- Job: guide the bell of an outrunner motor and hold it down against the propeller's pull.
- All heights are from the lower face of the lower bearing.
- Two bearings, bore 4 mm, inner rings 5.6 mm across, at 0 to 4 and 17 to 21 mm. The bell must draw off for service, so they may not be tight on the shaft.
- Bell: aluminium, with a reamed 4 H7 bore 7 mm deep that opens downward at 22 mm. It must never work loose.
- Below the lower bearing come a shim, nominally 0.5 mm thick, 0.1 mm of end float and a DIN 6799 clip of size 3.2, 0.6 mm thick.
- Room below: a hole 4 mm deep.
- Pull 6.7 N upward at 7,000 rpm. Motor torque goes from the magnets to the propeller through the bell, not through this part.
- 4,000 a year, for dry outdoor use.

Two fits are asked of one nominal 4 mm: free in the bearings, tight in the bell. So the shaft is ground to two sizes, 3.995 mm for the bearings and 4.025 mm for the bell. The steel is 420 stainless, turned, then hardened, because a loose inner ring can creep and wear a soft journal.

Between the two sizes stands a collar, 5.6 mm across and 1 mm thick. It fills the space from 21 to 22 mm, stops the bell when it is pressed on and bears on the upper inner ring only. An undercut of 3.7 mm below it lets the grinding wheel run out.

The clip's groove is 3.2 mm across and 0.65 mm wide, and lies from 0.55 to 1.2 mm below the bearing. The pull there is 6.7 N on 8 mm², under 1 MPa. It seats the clip on the groove's lower face, so the float is counted from there: shim and clip take 1.1 mm of the 1.2 mm and leave 0.1 mm. A groove that began 0.6 mm below the bearing would end at 1.25 mm and leave 0.15 mm, 0.05 mm too much. The shaft ends at -2.5 mm, 1.5 mm clear of the hole's floor.

CAD program (build123d, mm):

```python
"""Motor shaft."""

from build123d import *

TUBE_H = 21
SHAFT_D = 4
CAP_CEILING = 22
SHAFT_SEAT = SHAFT_D
SHAFT_TOP = 28.5
SHAFT_END = -2.5
PRESS_D, JOURNAL_D = SHAFT_SEAT + 0.025, SHAFT_D - 0.005  # ground to s6 for the cap and to g5 for the bearings
COLLAR_D, UNDERCUT_D = 5.6, 3.7  # the cap stops on the collar, which stands on the upper inner ring
SHIM_T = 0.5
CLIP_GROOVE = 3.2
CLIP_T = 0.6
END_FLOAT = 0.1  # kept by choosing the shim, 0.3 to 0.7 thick in steps of 0.1
CLIP_SEAT = -SHIM_T - END_FLOAT  # the clip's upper face, while the pull holds the clip on the groove's lower face


def outline(points, plane=Plane.XY):
    """A closed outline through points; a third number is the radius of the arc that leads to that point."""
    with BuildSketch(plane) as sketch:
        with BuildLine():
            for a, b in zip(points, [*points[1:], points[0]]):
                if len(b) == 3:
                    RadiusArc(a[:2], b[:2], b[2])
                else:
                    Line(a[:2], b[:2])
        make_face()
    return sketch.sketch


r, press, c, groove = JOURNAL_D / 2, PRESS_D / 2, 0.3, CLIP_T + 0.05
profile = [(0, SHAFT_END), (r - c, SHAFT_END), (r, SHAFT_END + c), (r, CLIP_SEAT - CLIP_T), (CLIP_GROOVE / 2, CLIP_SEAT - CLIP_T), (CLIP_GROOVE / 2, CLIP_SEAT - CLIP_T + groove), (r, CLIP_SEAT - CLIP_T + groove),
           (r, TUBE_H - groove), (UNDERCUT_D / 2, TUBE_H - groove), (UNDERCUT_D / 2, TUBE_H), (COLLAR_D / 2, TUBE_H), (COLLAR_D / 2, CAP_CEILING), (press, CAP_CEILING),
           (press, SHAFT_TOP - c), (press - c, SHAFT_TOP), (0, SHAFT_TOP)]
with BuildPart() as shaft:
    revolve(outline(profile, Plane.XZ), Axis.Z)

result = shaft.part
```
